- Datum: y from the case's mid-width, z from its base.
- This wall closes the service end of a photoresist pump, where all tubes and hoses join.
- It stands on a steel chassis floor at z 1.5, between covers whose inner faces are at y ±28. Another frame sheet lies above z 178.5.
- Three PTFE liquid ports pass through, pushed in from inside and located by their own valves: IN, 15.5 mm diameter, at y -12.5, z 159; DRAIN, 12 mm, at y 7.5, z 116.5; OUT, 11 mm, at y 7.5, z 41.5.
- An air port block lies behind it from y 18.5 to 27.7, up to z 105. Seven ports at y 23.5, z 25 to 85 in 10 mm steps, take 7.6 mm round fittings. The block has an M3 thread at y 23.5, z 94.
- Pushing a hose in puts 100 N on the block, which is also screwed to the floor and, at z 60 and 100, to the steel bracket that carries the valves. The bracket takes most of the push.
- Solvent drips are possible, and the case is earthed. Yearly need: 1,000.

All the interfaces lie in one plane, so a flat laser-cut sheet does the job. It is 1.5 mm stainless steel 304, which resists solvent drips and can be welded to the chassis floor, giving a lasting earth path.

- DRAIN and OUT pass through 17 and 15 mm holes, with 2.5 and 2 mm of room all round. The panel therefore never pushes the soft PTFE ports out of line with their valves.
- IN sits in an open corner notch, 0.75 mm clear below the port. A closed hole with its edge 8.5 mm from the port's centre would leave a strip only 2.5 mm high under the top edge at z 170.
- The seven air ports share one window, open at the side. Their fittings reach y 27.3, so separate holes would leave less than 0.7 mm of sheet beside the cover.
- Between the OUT hole and that window 3.5 mm of sheet remains.
- A 3.4 mm hole above the window takes the screw that ties the port block to the panel.

The part in CadQuery (millimetres):

```python
"""End panel. Flat, with the case's y and z as its x and y."""

import cadquery as cq

WIDTH = 58
COVER_T = 1
FRAME_T = 1.5
HALF = WIDTH / 2 - COVER_T
PANEL_TOP = 170
NOTCH_Y, NOTCH_Z, NOTCH_R, NOTCH_LIP_R = -1, 150.5, 11, 5
DRAIN_HOLE_D, OUT_HOLE_D = 17, 15
AIR_WINDOW_Z, AIR_WINDOW_R = (20, 90), 2.5
CLEAR = {2: 2.4, 2.5: 2.9, 3: 3.4, 4: 4.5}
DRAIN_TIP = (270.5, 7.5, 116.5)
OUT_TIP = (267, 7.5, 41.5)
VALVE_UNDER = 6.5
BASE_T = 3
BRACKET_Y = DRAIN_TIP[1] + VALVE_UNDER + BASE_T
AIR_Y = 23.5
PANEL_SCREW_Z = 94
BLOCK_Y = (BRACKET_Y + FRAME_T, HALF - 0.3)

air_window = (
    cq.Workplane("XY")
    .box(WIDTH - BLOCK_Y[0], AIR_WINDOW_Z[1] - AIR_WINDOW_Z[0], FRAME_T, centered=False)
    .edges("|Z")
    .fillet(AIR_WINDOW_R)
    .translate((BLOCK_Y[0], AIR_WINDOW_Z[0], 0))
)

panel = (
    cq.Workplane("XY")
    .polyline([(-HALF, FRAME_T), (HALF, FRAME_T), (HALF, PANEL_TOP), (NOTCH_Y, PANEL_TOP), (NOTCH_Y, NOTCH_Z), (-HALF, NOTCH_Z)])
    .close()
    .moveTo(*DRAIN_TIP[1:])
    .circle(DRAIN_HOLE_D / 2)
    .moveTo(*OUT_TIP[1:])
    .circle(OUT_HOLE_D / 2)
    .moveTo(AIR_Y, PANEL_SCREW_Z)
    .circle(CLEAR[3] / 2)
    .extrude(FRAME_T)
    .edges("|Z")
    .edges(cq.selectors.NearestToPointSelector((NOTCH_Y, NOTCH_Z, FRAME_T / 2)))
    .fillet(NOTCH_R)
    .edges("|Z")
    .edges(cq.selectors.NearestToPointSelector((NOTCH_Y, PANEL_TOP, FRAME_T / 2)))
    .fillet(NOTCH_LIP_R)
    .cut(air_window)
)

result = panel
```
